- Catches paint scraped from a conveyor belt, and holds at least 9 litres until a pump draws it off. Separate end plates close its two ends.
- Datum: front face and lower edge of a 120 mm square cross tube, at its middle.
- Fixing: M8 threads in that face, 85 mm above the edge, at −400, 0 and +400 mm.
- Paint falls 150 mm in front of the face, between −205 and −335 mm.
- A 70 mm suction foot stands 220 mm in front, at −432 mm.
- A solvent hose coupling (25 mm thread, 36 mm over its nut) must pass through below the tube, at +390 mm.
- Room: rails 1,060 mm apart; floor 198 mm below the edge.
- Solvent; wiped clean by hand. 40 a year.

One sheet of 2 mm stainless 304 makes back, floor and front lip, in two bends. It stands up to solvent and welds to its end plates.

The floor runs 505 mm forward, so paint lands well inside it. It is 976 mm wide; with the end plates on, 40 mm stay free to each rail. The lip is 25 mm high outside. Inside, 501 × 976 × 23 mm hold 11 litres.

The back is 195 mm high and lies against the tube. Its three 9 mm holes take the M8 screws. Full, I estimate 25 kg about 250 mm out, or some 60 N m. The screws pull 85 mm above the tube's lower edge, where the sheet bears, so they share about 720 N.

The hose's 25.4 mm hole lies 26 mm below the tube. That leaves 8 mm between the coupling's nut and the tube, and keeps the nut off the tray's floor.

CAD program (CadQuery, mm):

```python
"""Drip tray. It catches the scraped paint.

The cross tube's front face is at x = -140, its lower edge at z = 198 and its middle at y = 0; the tray reaches toward -x, and z = 0 is the ground.
"""

import cadquery as cq

CLEAR = {3: 3.4, 4: 4.5, 5: 5.5, 6: 6.6, 8: 9, 10: 11, 12: 13.5, 16: 17.5, 20: 22}  # ISO 273 clearance holes

CAR_Z = 258
CAR_FRONT = -140
TRAY_SCREWS = [(y, CAR_Z + 25) for y in (-400, 0, 400)]
TRAY_X, TRAY_HALF, TRAY_Z, TRAY_TOP, TRAY_PORT = -645, 490, 135, 330, (390, 172)

# Sheet of thickness 2, bent to the inner radius 2
p = (
    cq.Workplane("XZ")
    .moveTo(TRAY_X, TRAY_Z + 25)
    .lineTo(TRAY_X, TRAY_Z + 4)
    .tangentArcPoint((TRAY_X + 4, TRAY_Z), relative=False)
    .lineTo(CAR_FRONT - 4, TRAY_Z)
    .tangentArcPoint((CAR_FRONT, TRAY_Z + 4), relative=False)
    .lineTo(CAR_FRONT, TRAY_TOP)
    .lineTo(CAR_FRONT - 2, TRAY_TOP)
    .lineTo(CAR_FRONT - 2, TRAY_Z + 4)
    .tangentArcPoint((CAR_FRONT - 4, TRAY_Z + 2), relative=False)
    .lineTo(TRAY_X + 4, TRAY_Z + 2)
    .tangentArcPoint((TRAY_X + 2, TRAY_Z + 4), relative=False)
    .lineTo(TRAY_X + 2, TRAY_Z + 25)
    .close()
    .extrude(TRAY_HALF - 2, both=True)
)

# Screw holes and port, through the front flange only
front = cq.Workplane("YZ", origin=(CAR_FRONT, 0, 0))
p = p.cut(front.pushPoints(TRAY_SCREWS).circle(CLEAR[8] / 2).extrude(-2))
p = p.cut(front.pushPoints([TRAY_PORT]).circle(25.4 / 2).extrude(-2))

result = p
```
